A small gearmotor turns a ring gear inside a collar that rides up and down with a spring. Needed: the cover that closes the gear room and carries the motor.

Positions in mm from the ring gear's axis, x toward the motor:
- Ring gear: turns on a 42 mm journal at (0, 0), in a room 47 mm across.
- Pinion: axis at (29.5, 0), in a room 16.5 mm across. Module 0.5; the mesh pushes with up to 50 N.
- Gearmotor: 16 mm body, 5.9 mm boss 1.5 high, two M2 threads 4 deep at y = ±5.5 from its axis.
- Both gears run 0.1 mm under the cover.
- Two M4 studs at (15, 26) and (-15, -26) clamp cover and collar, and pull 1 kN each.
- Fixed 6 mm rods slide past at (20, -20) and (-20, 20), guided by the collar.
- The collar is 52 mm wide in x, with a nose to x = 39.5.

Four a year.

What matters is the distance between the two gears. I therefore put the gear's bearing and the motor's seat in the same plate: a 42 mm bore and a 6 mm hole for the boss, milled in one clamping 29.5 mm apart. No second piece adds its error to the mesh.

The plate is 2.5 mm of 6061. That leaves M2 × 5 screws 2.5 mm of thread in the motor, short of the bottom of its holes. The pinion passes 0.1 mm below these screws, so they are countersunk from underneath and lie flush.

The stud holes are close, 4.1 mm, and centre the plate on the collar. The studs' nuts bear on the plate, which is only squeezed there. The rod holes are 7 mm, since the collar already guides the rods and a second guide would bind.

The outline follows the collar and its nose, so both gear rooms are covered.

The part in OpenSCAD (millimetres):

```openscad
// Collar lid. Carries both the ring gear and the gearmotor, and so sets their centre distance.

$fn = 128;
eps = 0.01;

CLEAR = 2.4;  // M2
SINK = 2.24;  // ISO 10642 head over thread
ROD_D = 6;
ROD_AT = 20;
TIE_R = 30;
TIE_ANGLE = 60;  // of the two studs, about the ring gear's axis
GUIDES = [[ROD_AT, -ROD_AT], [-ROD_AT, ROD_AT]];
TIES = [for (a = [TIE_ANGLE, TIE_ANGLE + 180]) TIE_R * [cos(a), sin(a)]];
CAGE_W = 52;
CAGE = [
    for (side = [1, -1], c = [[CAGE_W / 2, 35, 11], [-CAGE_W / 2, 25, 6]])
        [side * c.x, side * c.y, c.z]
];
LID_T = 2.5;
MODULE = 0.5;
GEAR_TEETH = 90;
PINION_TEETH = 28;
GEAR_JOURNAL = 42;
PINION_X = MODULE * (GEAR_TEETH + PINION_TEETH) / 2;
GEARMOTOR_SCREWS = [-5.5, 5.5];
STUD_HOLE = 4.1;

function unit(v) = v / norm(v);

// Points of the arc that rounds corner q, between its neighbours p and s.
function rounded(p, q, s) =
    let (
        at = [q.x, q.y],
        r = q.z,
        back = unit([p.x, p.y] - at),
        on = unit([s.x, s.y] - at),
        half = acos(back * on) / 2,
        centre = at + unit(back + on) * r / sin(half),
        start = at + back * r / tan(half) - centre,
        from = atan2(start.y, start.x),
        turn = sign(cross(on, back)) * (180 - 2 * half),
        steps = ceil($fn * abs(turn) / 360)
    )
    [for (i = [0 : steps]) centre + r * [cos(from + turn * i / steps), sin(from + turn * i / steps)]];

// A face through corners [x, y, radius].
module outline(corners) {
    n = len(corners);
    polygon([
        for (k = [0 : n - 1])
            each rounded(corners[(k + n - 1) % n], corners[k], corners[(k + 1) % n])
    ]);
}

// Bores through the lid.
module bore(d, at = [[0, 0]]) {
    for (p = at)
        translate([p.x, p.y, -eps])
            cylinder(d = d, h = LID_T + 2 * eps);
}

// Holes through the lid, with a countersink of that diameter in its underside.
module drilled(d, sink, at = [[0, 0]]) {
    bore(d, at);
    for (p = at)
        translate([p.x, p.y, -eps])
            cylinder(r1 = sink / 2 + eps, r2 = d / 2, h = (sink - d) / 2 + eps);
}

module collar_outline() {
    nose = [[PINION_X + 10, 7, 6.5], [CAGE_W / 2, 15, 6.5]];
    outline(concat(nose, CAGE, [for (k = [1, 0]) [nose[k].x, -nose[k].y, nose[k].z]]));
}

module lid() {
    difference() {
        linear_extrude(LID_T) collar_outline();
        drilled(GEAR_JOURNAL, GEAR_JOURNAL + 0.6);
        bore(ROD_D + 1, GUIDES);
        bore(STUD_HOLE, TIES);  // close holes, which centre it on the collar
        bore(6, [[PINION_X, 0]]);
        drilled(CLEAR, 2 * SINK, [for (y = GEARMOTOR_SCREWS) [PINION_X, y]]);
    }
}

lid();
```
